- This is the floor of an air-driven bending actuator. It closes the chambers from below and rests on the back of a gloved finger.
- Datum: its top face, at the rear end of a 60 mm bending length that curves 65° at rest and works from 0 to 130°.
- Above: a silicone chamber body, 18 mm wide, with ridges at ±8.2 mm, 1.4 wide and 1 deep. Its air channel is 3 mm wide.
- Inside: a woven sheet, 16 × 0.5 mm, its top 2 mm down. It must lie taut and on the curve.
- Rear: 9 mm reach into a sealing block. Front: the base ends 13 mm past the bend, inside a fingertip pocket 19 mm wide; two thread legs, 6 mm apart, pass through 9.25 mm past the bend.
- Below the rear half: a 6 mm ribbon, 0.4 thick, over 0.5 mm tape, sliding 13 mm each way.
- Proof pressure 1.5 bar. 200 a year.

The base must seal, bend easily and hold the sheet at its depth. I cast it in silicone, like the body above, so that fresh silicone bonds the two. It is 4 mm thick and 20 mm wide, or 19 mm past the bend, to fit the pocket.

The sheet goes into the mould first. Studs carry it round the curve, and they leave pairs of 1.5 mm dimples. These sit in the cross grooves underneath, which have a 1 mm radius and a pitch of 4.5 mm. The grooves make the base easier to bend.

On top, two grooves take the body's ridges with 0.15 mm for glue. A trough, 4 mm wide and 0.5 mm deep, lies under the air channel and catches squeezed-out glue before it can block the air. A track 7 mm wide and 0.9 mm deep straddles the ribbon from the root to mid-length. Two 1.5 mm holes lead the needle through the front.

The model, in build123d:

```python
"""Finger base, curved as at rest. The origin is on its top face in the middle of the bending length; there X runs to the fingertip and Z away from the finger. The brief's datum, slot 0, lies at X -29.6, Z -8.6."""

import functools
import math
from collections import namedtuple
from build123d import *

CHAMBERS = 10
PITCH = 6  # along the limiting sheet
SLOT = 0.5  # width with the actuator straight
SLOT_FLOOR = 3
BRIDGE_W, BRIDGE_H, BRIDGE_EDGE = 11, 8.5, 2
BODY_W = 18
BODY_H = 11.5
BODY_EDGE = 1
THIN_WALL = 1.2  # the walls that face the slots and flex round the bridge
THICK_WALL = 1.6  # roof and sides
CHAMBER_EDGE = 0.8  # radius in the chambers' corners
CHANNEL_W, CHANNEL_H = 3, 2.5  # joins all chambers through the bridges
TROUGH_W, TROUGH_H = 4, 0.5  # in the base, under the channel: it stays dry and takes the glue that is squeezed out
RIDGE_W, RIDGE_H, RIDGE_LEAN = 1.4, 1, 15  # under the side walls: they lead the body into grooves of the base and key the glued seam
GLUE_GAP = 0.15  # round the ridges
ROOT_L = 9  # spigot and base reach so far into the inlet block
ROOT_GAP = 0.5  # the block stands so far behind slot 0, and leaves room for the tie
SPIGOT_W, SPIGOT_H = 13, 9.5
INLET_L, INLET_W, INLET_H = 2.5, 5, 7.5  # the room that the nipple opens into
SEAT_L, SEAT_BORE = 4.5, 2.2  # the spigot's bore, which the nipple stretches
NOSE_L, NOSE_H, NOSE_R = 13, 7, 9.5  # solid end inside the fingertip pocket
RAMP_H = 10  # where the last chamber slopes down to the nose
BASE_W, BASE_T = 20, 4
GROOVE_R, GROOVE_PITCH = 1, 4.5
SHEET_W, SHEET_T, SHEET_DEPTH = 16, 0.5, 2  # strain-limiting cloth inside the base
SHEET_TAIL = 4  # stands out at both ends: the mould holds the sheet taut by its tails
REST_D, REST_GAUGE = 1.5, 10  # two dimples in each groove, left by the studs that carry the taut sheet round the mould's curve
NEUTRAL = SHEET_DEPTH + SHEET_T / 2  # the depth at which the actuator keeps its length
BLOCK_L = 17
BLOCK_W = 19
INLET_Z = 5.3
TAPE_W, TAPE_T = 10, 0.5  # black elastic tape, as it lies flat under the digit
TIE_W, TIE_T, TIE_TOP = 3, 1, 11  # the same, gathered on the actuator's flanks and on edge in the slot
KNOT_D, KNOT_END, KNOT_Z = 3.6, 4, -2  # reef knots on the base's flank, clear of skin and grip; they are tied afresh for each wearer, with the digit straight
GUIDE_W, GUIDE_T, GUIDE_HEM, GUIDE_PLAY, ROOT_TRAVEL = 6, 0.4, 3, 0.5, 13
GUIDE_TOP = TAPE_T + GUIDE_T - BASE_T
POCKET_FROM, POCKET_T = 4, 0.5
BAND_FROM, BAND_W, BAND_T = 5.5, 7.5, 0.5
BAND_DROP, BAND_FLAP = 6.5, 4  # it ends so far down the pocket's flanks and leaves the pulp free; on the thumb one end stands out
THREAD_W, THREAD_T, STITCH, STITCHES = 0.8, 0.4, 3.6, 5
TACK_W, TACK_HOLE = 6, 1.5  # between the legs of the stitch that goes down through nose, sheet and glove, and the cored holes that lead the needle
PAD_FROM, PAD_T, PAD_R = 4.5, 1.5, 3  # grip pad under the pulp, where the digit fills the pocket
Kind = namedtuple("Kind", "bend stall tip taper stall_end pad")
FINGER = Kind(6.5, 9.5, 25.5, (2, 0.5), 13, (13, 16))
THUMB = Kind(4, 12, 33, (1, 0.65), 9.5, (11.5, 20))
CLOTH = 1
UP = (Align.CENTER, Align.CENTER, Align.MIN)


def radius(kind):
    return PITCH / math.radians(kind.bend) + NEUTRAL


def station(kind, slot):
    """The frame on top of the base at that slot: 0 at the inlet block, CHAMBERS at the nose."""
    return Pos(0, 0, -radius(kind)) * Rot(0, (slot - CHAMBERS / 2) * kind.bend, 0) * Pos(0, 0, radius(kind))


def across(place, x=0):
    """The plane square to the actuator; its sketch has the width along X and the height along Y."""
    return Plane(place * Plane.YZ.offset(x).location)


def along(kind, section, before=0, after=0, first=0, last=CHAMBERS):
    """A section that follows the actuator from one slot to another, and runs on straight at both ends."""
    with BuildPart() as run:
        with BuildSketch(across(station(kind, first))):
            add(section)
        revolve(axis=Axis((0, 0, -radius(kind)), (0, 1, 0)), revolution_arc=(last - first) * kind.bend)
        for slot, length in ((first, -before), (last, after)):
            if length:
                with BuildSketch(across(station(kind, slot))):
                    add(section)
                extrude(amount=length)
    return run.part


def layer(width, low, high):
    with BuildSketch() as section:
        with Locations((0, (low + high) / 2)):
            Rectangle(width, high - low)
    return section.sketch


def bridge():
    with BuildSketch() as section:
        add(layer(BRIDGE_W, SLOT_FLOOR / 2, BRIDGE_H))
        fillet(section.vertices().group_by(Axis.Y)[-1], BRIDGE_EDGE)
    return section.sketch


def ridges(gap=0.0):
    with BuildSketch() as section:
        with GridLocations(BODY_W - THICK_WALL, 0, 2, 1):
            Trapezoid(RIDGE_W + 2 * gap, RIDGE_H + gap, 90 - RIDGE_LEAN, rotation=180, align=(Align.CENTER, Align.MIN))
    return section.sketch


def flank(kind):
    """Where the cloth runs straight from the stall up to the nose: the heights of their centres, and its lean in degrees."""
    top, bottom = NOSE_H - NOSE_R, -BASE_T - kind.stall
    return top, bottom, math.degrees(math.asin((kind.stall - NOSE_R) / (top - bottom)))


def girth(kind, grow=0.0, shrink=1.0):
    """The outline round nose and fingertip, which pocket and band follow."""
    top, bottom, lean = flank(kind)
    middle = (NOSE_H - BASE_T) / 2 - kind.stall
    with BuildSketch() as outline:
        with BuildLine():
            upper = CenterArc((0, middle + (top - middle) * shrink), (NOSE_R + grow) * shrink, lean, 180 - 2 * lean)
            lower = CenterArc((0, middle + (bottom - middle) * shrink), (kind.stall + grow) * shrink, 180 - lean, 180 + 2 * lean)
            Line(upper @ 1, lower @ 0)
            Line(lower @ 1, upper @ 0)
        make_face()
    return outline.sketch


def nose_part(kind, width, low, high, start=0):
    """That layer of the round-topped nose."""
    with BuildPart() as nose:
        with BuildSketch(across(station(kind, CHAMBERS), start)):
            with Locations((0, NOSE_H - 2 * NOSE_R)):
                SlotOverall(4 * NOSE_R, 2 * NOSE_R, rotation=90)
            add(layer(width, low, high), mode=Mode.INTERSECT)
        extrude(amount=NOSE_L - start)
    return nose.part


def needle_holes(kind):
    with BuildPart() as holes:
        with Locations(station(kind, CHAMBERS) * Pos(BAND_FROM + BAND_W / 2, 0, 0)):
            with GridLocations(0, TACK_W, 1, 2):
                Cylinder(TACK_HOLE / 2, 2 * BODY_H)
    return holes.part


def chamber_places(kind):
    return [station(kind, k + 0.5) for k in range(CHAMBERS)]


@functools.cache
def chamber_skin(kind):
    """The outside of the chamber body: a floor with two ridges, a row of blocks with bridges between them, the nose and the spigot."""
    with BuildPart() as block:
        with Locations((0, 0, SLOT_FLOOR / 2)):
            Box(PITCH - SLOT, BODY_W, BODY_H - SLOT_FLOOR / 2, align=UP)
        fillet(block.edges().filter_by(Axis.X).group_by(Axis.Z)[-1], BODY_EDGE)
    root = -SLOT / 2 - THIN_WALL  # of the ramp, inside the last chamber's wall
    with BuildPart() as skin:
        add(along(kind, layer(BODY_W, 0, SLOT_FLOOR), before=ROOT_GAP))
        add(along(kind, bridge(), before=ROOT_GAP, last=CHAMBERS - 0.5))
        add(along(kind, ridges()))
        with Locations(*chamber_places(kind)):
            add(block.part)
        add(nose_part(kind, BODY_W, 0, NOSE_H + 1))
        with BuildSketch(Plane(station(kind, CHAMBERS) * Plane.XZ.location)):
            Polygon((root, SLOT_FLOOR / 2), (POCKET_FROM, SLOT_FLOOR / 2), (POCKET_FROM, SLOT_FLOOR), (0, RAMP_H), (root, RAMP_H), align=None)
        extrude(amount=BODY_W / 2, both=True)
        with Locations(station(kind, 0) * Pos(-ROOT_L, 0, 0)):
            Box(ROOT_L - ROOT_GAP, SPIGOT_W, SPIGOT_H, align=(Align.MIN, Align.CENTER, Align.MIN))
    return skin.part


@functools.cache
def air_room(kind):
    """The chambers, the room at the inlet and the channel that joins them; they reach 1 under the body."""
    with BuildPart() as chamber:
        with Locations((0, 0, -1)):
            Box(PITCH - SLOT - 2 * THIN_WALL, BODY_W - 2 * THICK_WALL, BODY_H - THICK_WALL + 1, align=UP)
        fillet(chamber.edges() - chamber.edges().group_by(Axis.Z)[0], CHAMBER_EDGE)
    with BuildPart() as room:
        add(along(kind, layer(CHANNEL_W, -1, CHANNEL_H), before=ROOT_L - SEAT_L, last=CHAMBERS - 0.5))
        with Locations(*chamber_places(kind)):
            add(chamber.part)
        with Locations(station(kind, 0) * Pos(SEAT_L - ROOT_L, 0, -1)):
            Box(INLET_L, INLET_W, INLET_H + 1, align=(Align.MIN, Align.CENTER, Align.MIN))
    return room.part


def inlet_plane(x):
    """Square to the tube and centred on it, so far from slot 0."""
    return Plane.YZ.offset(x).shift_origin((x, 0, INLET_Z))


def nipple_seat(kind):
    with BuildPart() as seat:
        with Locations(station(kind, 0) * inlet_plane(-ROOT_L).location):
            Cylinder(SEAT_BORE / 2, SEAT_L, align=UP)
    return seat.part


def make_chamber_body(kind):
    """Open underneath."""
    with BuildPart() as body:
        add(chamber_skin(kind))
        add(air_room(kind), mode=Mode.SUBTRACT)
        add(needle_holes(kind), mode=Mode.SUBTRACT)
        add(nipple_seat(kind), mode=Mode.SUBTRACT)
    return body.part


@functools.cache
def make_limiting_sheet(kind):
    with BuildPart() as sheet:
        add(along(kind, layer(SHEET_W, -SHEET_DEPTH - SHEET_T, -SHEET_DEPTH), ROOT_L + SHEET_TAIL, NOSE_L + SHEET_TAIL))
    return sheet.part


def make_base(kind):
    """Cast round the limiting sheet. Above: grooves for the body's ridges, and the trough. Below: cross grooves that let it bend, and a track that straddles the guide ribbon."""
    step = GROOVE_PITCH / PITCH
    grooves = [station(kind, 0) * Pos(-GROOVE_PITCH, 0, 0), *[station(kind, (k + 0.75) * step) for k in range(int(CHAMBERS / step))]]
    with BuildPart() as base:
        add(along(kind, layer(BASE_W, -BASE_T, 0), before=ROOT_L))
        add(nose_part(kind, BASE_W, -BASE_T, 0))
        with Locations(*[place * Pos(0, 0, -BASE_T) for place in grooves]):
            Cylinder(GROOVE_R, 2 * BASE_W, rotation=(90, 0, 0), mode=Mode.SUBTRACT)
            with GridLocations(0, REST_GAUGE, 1, 2):
                Cylinder(REST_D / 2, BASE_T - NEUTRAL, align=UP, mode=Mode.SUBTRACT)
        add(along(kind, ridges(GLUE_GAP), before=GLUE_GAP, after=GLUE_GAP), mode=Mode.SUBTRACT)
        add(along(kind, layer(TROUGH_W, -TROUGH_H, 0), before=ROOT_L - SEAT_L, last=CHAMBERS - 0.5), mode=Mode.SUBTRACT)
        add(along(kind, layer(GUIDE_W + 2 * GUIDE_PLAY, -2 * BASE_T, GUIDE_TOP), before=BLOCK_L, last=CHAMBERS / 2), mode=Mode.SUBTRACT)
        add(needle_holes(kind), mode=Mode.SUBTRACT)
        add(make_limiting_sheet(kind), mode=Mode.SUBTRACT)
    return base.part


def dome(kind, grow):
    """The pocket's closed end, as sections that shrink toward the tip."""
    length = kind.tip + grow - NOSE_L
    steps = [math.sin(math.radians(a)) for a in (0, 12, 24, 36, 48, 60, 72, 82)]
    return [across(Location(), NOSE_L + u * length) * girth(kind, grow, (1 - u ** kind.taper[0]) ** kind.taper[1]) for u in steps]


@functools.cache
def pocket_skin(kind, grow):
    with BuildPart() as skin:
        loft(dome(kind, grow))
        with BuildSketch(across(Location(), POCKET_FROM)):
            add(girth(kind, grow))
        extrude(amount=NOSE_L - POCKET_FROM)
    return skin.part


def make_tip_pocket(kind):
    """A cloth cap over the fingertip and the actuator's nose. Its origin is the last slot."""
    with BuildPart() as pocket:
        add(pocket_skin(kind, POCKET_T))
        add(pocket_skin(kind, 0), mode=Mode.SUBTRACT)
    return pocket.part


def pad_outline(kind):
    """The grip pad seen from below, as a prism up to the middle of the pocket."""
    length, width = kind.pad
    with BuildPart() as prism:
        with BuildSketch(Plane.XY.offset((NOSE_H - BASE_T) / 2 - kind.stall)):
            with Locations((PAD_FROM + length / 2, 0)):
                RectangleRounded(length, width, PAD_R)
        extrude(amount=-2 * kind.stall)
    return prism.part


def make_grip_pad(kind):
    """Black silicone, cast onto the pocket's underside and into its knit. Its origin is the last slot."""
    with BuildPart() as pad:
        add(pocket_skin(kind, POCKET_T + PAD_T))
        add(pad_outline(kind), mode=Mode.INTERSECT)
        add(pocket_skin(kind, POCKET_T), mode=Mode.SUBTRACT)
    return pad.part


def band_way(kind):
    """The band's middle line: where it starts, its first direction, and its steps: a length, or a radius and an angle."""
    top, _, lean = flank(kind)
    over = NOSE_R + POCKET_T + BAND_T / 2
    start, toward, steps = Vector(over, -BAND_DROP), Vector(0, 1), [BAND_DROP, (over, 180 - 2 * lean), BAND_DROP]
    if kind == THUMB:
        fold = 1.5 * BAND_T
        start, toward, steps = start + Vector(fold + BAND_FLAP, -fold), Vector(-1, 0), [BAND_FLAP, (fold, -90), *steps]
    start, toward = start.rotate(Axis.Z, lean) + Vector(0, top), toward.rotate(Axis.Z, lean)
    return (start.X, start.Y), (toward.X, toward.Y), steps


def make_tip_band(kind):
    """White tape over the nose, sewn to the pocket down both flanks. Its origin is the last slot."""
    at, toward, steps = band_way(kind)
    with BuildPart() as band:
        with BuildSketch(across(Location(), BAND_FROM)):
            with BuildLine():
                for step in steps:
                    edge = JernArc(at, toward, *step) if isinstance(step, tuple) else PolarLine(at, step, direction=toward)
                    at, toward = edge @ 1, edge % 1
            trace(line_width=BAND_T)
        extrude(amount=BAND_W)
    return band.part


def make_stitching(kind):
    """One black thread in running stitch through band and pocket. One stitch goes on down through the solid nose, the limiting sheet and the glove, and anchors the actuator on the fingertip."""
    shown, hidden = NOSE_R + POCKET_T + BAND_T + THREAD_T / 2, NOSE_R - THREAD_T / 2
    step = STITCH / shown
    way = [((2 * k + 1 - STITCHES + u) * step, r) for k in range(STITCHES) for u, r in ((-0.6, hidden), (-0.5, shown), (-0.17, shown), (0.17, shown), (0.5, shown), (0.6, hidden))]
    top, bottom, _ = flank(kind)
    high, low = [z + math.sqrt(r ** 2 - (TACK_W / 2) ** 2) for z, r in ((top, hidden - THREAD_T), (bottom, kind.stall - CLOTH))]
    with BuildPart() as thread:
        with BuildSketch(across(Location(), BAND_FROM + (BAND_W - THREAD_W) / 2)):
            add(layer(TACK_W + THREAD_T, low - THREAD_T, high))
            add(layer(TACK_W - THREAD_T, low, high), mode=Mode.SUBTRACT)
            sides = [[((r + t) * math.sin(a), (r + t) * math.cos(a) + top) for a, r in way] for t in (-THREAD_T / 2, THREAD_T / 2)]
            Polygon(*sides[0], *sides[1][::-1], align=None)
        extrude(amount=THREAD_W)
    return thread.part


def both_sides(half):
    return [*half, *[(-u, v) for u, v in half[::-1]]]


def tie_saddle():
    """The top of a tie: over the bridge in a slot, down both flanks of the actuator, with its knot on one of them. It ends at the base's underside."""
    inside = [(BRIDGE_W / 2, BRIDGE_H), (BODY_W / 2, BRIDGE_H - SLOT_FLOOR), (BODY_W / 2, SLOT_FLOOR), (BASE_W / 2, 0), (BASE_W / 2, -BASE_T)]
    outside = [(BODY_W / 2 - TIE_T, TIE_TOP), (BODY_W / 2 + TIE_T, TIE_TOP - 2 * TIE_T), *[(y + TIE_T, z) for y, z in inside[2:]]]
    with BuildPart() as saddle:
        with BuildSketch(Plane.YZ):
            Polygon(*both_sides(outside[::-1]), align=None)
            Polygon(*both_sides(inside[::-1]), align=None, mode=Mode.SUBTRACT)
        extrude(amount=TIE_W / 2, both=True)
        with BuildSketch(Plane.XZ):
            Polygon(*both_sides([(TIE_W / 2, -BASE_T), (TIE_W / 2, SLOT_FLOOR), (TIE_T / 2, TIE_TOP)]), align=None)
        extrude(amount=BASE_W, both=True, mode=Mode.INTERSECT)
        with Locations(*[(way * (TIE_T + TIE_W) / 2, 0, -SHEET_DEPTH) for way in (-1, 1)]):
            Box(TIE_W, BLOCK_W, 2 * BODY_H, align=UP, mode=Mode.SUBTRACT)
        knot = Pos(0, -(BASE_W + KNOT_D) / 2 - TIE_T / 4, KNOT_Z) * Rot(120, 0, 0)
        with Locations(knot):
            Sphere(KNOT_D / 2)
        with Locations(knot * Rot(0, 25, 0), knot * Rot(0, -25, 0)):
            Box(TIE_T, 2 * TIE_T, KNOT_END, align=UP)
    return saddle.part


def make_tie(kind):
    """The middle tie, which draws the digit after the actuator: it spreads to the tape's full width round the digit. Its origin is its slot."""
    centre = -BASE_T - kind.stall
    with BuildPart() as tie:
        with BuildSketch(Plane.YZ):
            for flank_t, tape_t, mode in ((TIE_T, TAPE_T, Mode.ADD), (0, 0, Mode.SUBTRACT)):
                r = kind.stall + tape_t
                with BuildLine():
                    Polyline(*both_sides([(r, centre), (BASE_W / 2 + flank_t, -BASE_T)]))
                    ThreePointArc((r, centre), (0, centre - r), (-r, centre))
                make_face(mode=mode)
        extrude(amount=TAPE_W / 2, both=True)
        with BuildSketch(Plane.XZ):
            Polygon(*both_sides([(TAPE_W / 2, 3 * centre), (TAPE_W / 2, centre), (TIE_W / 2, -BASE_T)]), align=None)
        extrude(amount=BASE_W, both=True, mode=Mode.INTERSECT)
        add(tie_saddle())
    return tie.part


def make_guide(kind):
    """Smooth ribbon along the glove's back under the actuator's root, with both ends turned under and sewn down."""
    reach = ROOT_TRAVEL + TIE_W / 2 + GUIDE_HEM
    hem = layer(GUIDE_W, -BASE_T, GUIDE_TOP)
    with BuildPart() as guide:
        add(along(kind, layer(GUIDE_W, GUIDE_TOP - GUIDE_T, GUIDE_TOP), before=reach, last=reach / PITCH))
        add(along(kind, hem, first=(reach - GUIDE_HEM) / PITCH, last=reach / PITCH))
        with BuildSketch(across(station(kind, 0), -reach)):
            add(hem)
        extrude(amount=GUIDE_HEM)
    return guide.part


def make_stall(kind, first=0):
    """The glove's digit, from that slot to its round end."""
    with BuildSketch() as ring:
        with Locations((0, -BASE_T - kind.stall)):
            Circle(kind.stall)
            Circle(kind.stall - CLOTH, mode=Mode.SUBTRACT)
    with BuildPart() as stall:
        add(along(kind, ring.sketch, first=first))
        end = Plane(station(kind, CHAMBERS) * Pos(0, 0, -BASE_T - kind.stall))
        with BuildSketch(end):
            for r, mode in ((kind.stall, Mode.ADD), (kind.stall - CLOTH, Mode.SUBTRACT)):
                SlotCenterPoint((0, 0), (kind.stall_end, 0), 2 * r, mode=mode)
            Rectangle(kind.tip, kind.tip, align=(Align.MIN, Align.MIN), mode=Mode.INTERSECT)
        revolve(axis=Axis(end.origin, end.x_dir))
    return stall.part


body, base, sheet, stall, pocket, band, thread, tie, pad, guide = [{kind: make(kind) for kind in (THUMB, FINGER)} for make in (
    make_chamber_body, make_base, make_limiting_sheet, make_stall, make_tip_pocket, make_tip_band, make_stitching, make_tie, make_grip_pad, make_guide)]

result = base[FINGER]
```
